Spilt media must not run into a pump drive where the pump head meets its plastic case. Design the seal between them. The case may not carry the head's weight, so the seal has to be soft.

All positions are from the shaft axis, at the head's mounting face. The case has a 27 mm opening on the axis, and two of 10 mm at 31.75 mm either side and 12.7 mm below. Through these pass hexagon spacers, 8.1 mm over corners. The head's shaft, 12 mm across, passes through the middle. The case will get a recess 1 mm deep to suit your outline; its rim lies level with the mounting face. The head's flat back reaches 44 mm to each side and 30.5 mm down.

Behind the middle opening turns a coupling, 2.2 mm behind the face. A loose slider, 17 by 11 mm, lies in it and must not fall out while the head is off.

Wiped with 70% ethanol, 0 to 40 °C. Quantity: 3,000 a year.

One piece of closed-cell foam seals all three openings. It is soft enough to load the case very little, and it doesn't soak up liquid. A steel-rule die cuts it, and adhesive holds it in the case's recess while heads are changed.

The foam is 1.5 mm thick in a recess of 1 mm, so the head squeezes it by a third. The outline is a rounded triangle that keeps about 4 mm of supported foam round every opening and stays within the head's back.

The spacers' holes are 8.3 mm, just clear of their corners. The middle hole is only 17 mm, against the case's 27 mm, which leaves a lip 5 mm wide. The slider measures 20 mm across its corners, so it can't fall out past the lip, while the 12 mm shaft still has 2.5 mm all round. With the head on, the unsupported lip is pushed back to 1.5 mm behind the face, 0.7 mm clear of the turning coupling.

The model, in CadQuery:

```python
"""Head gasket. Closed-cell foam round the case's three holes; its lip keeps the slider in while the head is off.

The shaft is the z axis, which runs toward the head; z = 0 is the recess's floor, 1 mm behind the mounting face.
"""

import cadquery as cq

BOTH = (1, -1)
SPACER_SEAT = 8.3
GASKET_T = 1.5
GASKET_HOLE = 17
MOUNT_HOLES = [(a * 31.75, -12.7) for a in BOTH]

gasket = (
    cq.Workplane("XY")
    .polyline([*MOUNT_HOLES, (0, 11)])
    .close()
    .offset2D(9)
    .extrude(GASKET_T)
    .faces(">Z")
    .workplane(origin=(0, 0, 0))
    .hole(GASKET_HOLE)
    .pushPoints(MOUNT_HOLES)
    .hole(SPACER_SEAT)
)

result = gasket
```
